Round collars of 20 mm diameter, at least 16 mm long between their shoulders, lie half sunk in blocks all over a satellite and need an upper half to clamp them. From the collar's axis, each block's top face lies 0.4 mm below and its two M4 clamp screws stand 24 mm to either side, tightened to 1 N m; some blocks hang upside down, so that the clamp carries the load, at worst half a filled tank, or 110 N at launch. The same clamp has to serve magnetic rods, tanks, valves and a filter, fourteen places in one satellite and fourteen pieces a year.

One clamp for every place means the same two set-ups for all fourteen, one for the outline and one for the screw holes, which run square to it. I mill it from 6061 block, 12 mm thick, so that it fits even the shortest collar with room to spare.

The screws load it more than the launch does. At 1 N m an M4 pulls about 1 / (0.2 x 0.004) = 1250 N, so the pair clamps with 2.5 kN against 110 N. If all of that bore on the crown, the 9 mm of metal there would see 1250 x 24 / 162 = 185 MPa if it were straight. Curved as tightly as it is, from 10 mm radius to 19, it sees 1.26 times that at its inner face, or 234 MPa, still under the 276 MPa that 6061-T6 bears. Hence the arch of 19 mm radius over the 10 mm seat.

The cap stops 0.4 mm short of the axis. With the block's own 0.4 mm that leaves 0.8 mm of gap, so the screws grip the collar before cap and block can meet. The ears are flat and 10 mm deep, and 5 mm fillets lead into the arch, clear of the screw heads.

CAD program (FreeCAD, mm):

```python
"""Saddle cap, the upper half of the clamp. The collar's axis is z; up, away from the block, is +y."""

import FreeCAD as App
import Part
from FreeCAD import Vector

BACK = Vector(0, 1, 0)
BOTH = (-1, 1)
CLEAR = {2.5: 2.9, 3: 3.4, 4: 4.5, 5: 5.5, 6: 6.6, 8: 8.4}
GRID = 48
SEAT_D, SADDLE_T, SADDLE_W, SADDLE_GAP, CAP_R, CAP_EAR = 20, 12, GRID + 10, 0.4, 19, 10.4

low = Vector(0, 0, -SADDLE_T / 2)

arch = Part.makeCylinder(CAP_R, SADDLE_T, low)
ears = Part.makeBox(SADDLE_W, 2 * CAP_EAR, SADDLE_T, low + Vector(-SADDLE_W / 2, -CAP_EAR, 0))
cap = arch.fuse(ears).removeSplitter()

# the upright edges where the arch meets the tops of the ears
corners = [
    e for e in cap.Edges
    if abs(e.CenterOfMass.z) < 1 and abs(e.CenterOfMass.x) < CAP_R and e.CenterOfMass.y > 1
]
cap = cap.makeFillet(5, corners)

cap = cap.cut(Part.makeCylinder(SEAT_D / 2, SADDLE_T + 2, low - Vector(0, 0, 1)))
upper = Part.makeBox(SADDLE_W + 2, CAP_R + 1, SADDLE_T + 2,
                     Vector(-SADDLE_W / 2 - 1, SADDLE_GAP, -SADDLE_T / 2 - 1))
cap = cap.common(upper)

# clamp screws
for s in BOTH:
    cap = cap.cut(Part.makeCylinder(CLEAR[4] / 2, CAP_EAR - SADDLE_GAP + 2,
                                    Vector(s * GRID / 2, SADDLE_GAP - 1, 0), BACK))

result = cap.removeSplitter()
Part.show(result)
```
